A delivery robot's plastic belly pan hangs below the battery tray of its welded steel frame, and this part joins the two near each end of the tray. Taking the top of the pan's floor as zero, the tray's flat underside, 164 mm wide and 1.5 mm thick, lies 50 mm above; two M5 screws come up through the pan, 90 mm apart across the robot, and can be reached only from below. If the robot grounds on a kerb, up to 450 N push upward at the two screws; the place is wet and salty in winter, and 400 are needed a year.

The part has to bridge 50 mm, join a steel tray and offer threads that nobody can hold from above. An angle of 3 mm S235 does this: laser-cut, folded once, then welded to the tray by its upper edge and powder coated with the frame.

The upright is 50 mm high and 120 mm wide, so it stays inside the tray's 164 mm. The foot is 30 mm long. Its two 6.4 mm holes take self-clinching M5 nuts, 90 mm apart and 20 mm from the upright's outer face, which keeps the nuts clear of the bend.

The kerb load bends the upright with 450 × 18.5 = 8.3 N·m. Its section modulus is 120 × 3² / 6 = 180 mm³, so the stress is 46 MPa, well under the 235 MPa yield. The inside bend radius equals the sheet's thickness, which mild steel takes without cracking.

The model, in build123d:

```python
"""Belly bracket."""

from build123d import *

WALL = 3
BELLY = 92
TRAY_Z = 145
BRACKET_T = 3
BELLY_SCREW = 45
FOOT_SCREW = 20
CLINCH = {4: 5.4, 5: 6.4}  # holes for self-clinching nuts
CUT = Mode.SUBTRACT


def rod(d, start, end, at=((0, 0),), on=Plane.XY, mode=Mode.ADD):
    with BuildSketch(on.offset(start)) as sketch:
        with Locations(*at):
            Circle(d / 2)
    extrude(sketch.sketch, end - start, dir=on.z_dir, mode=mode)


def holes(d, start, end, at=((0, 0),), on=Plane.XY):
    rod(d, start, end, at, on, CUT)


def outline(corners, on=Plane.XY):
    """A sketch through corners (u, v), or (u, v, radius) where they are rounded."""
    with BuildSketch(on) as sketch:
        Polygon(*[corner[:2] for corner in corners], align=None)
        for u, v, radius in (corner for corner in corners if len(corner) == 3):
            fillet(sketch.vertices().sort_by_distance((u, v, 0))[0], radius)
    return sketch.sketch


def prism(corners, start, end, on=Plane.XY, mode=Mode.ADD):
    extrude(outline(corners, on.offset(start)), end - start, dir=on.z_dir, mode=mode)


def fold(thick, radius, base, rise, ys):
    """Sheet that lies on z = 0 from x = -base, and is bent up at x = 0."""
    prism([(-base, 0), (0, 0, radius + thick), (0, rise), (-thick, rise), (-thick, thick, radius), (-base, thick)], -ys[1], -ys[0], Plane.XZ)


with BuildPart() as part:
    fold(BRACKET_T, BRACKET_T, 30, TRAY_Z - BELLY - WALL, (-60, 60))
    holes(CLINCH[5], 0, BRACKET_T, [(-FOOT_SCREW, -BELLY_SCREW), (-FOOT_SCREW, BELLY_SCREW)])

result = part.part
```
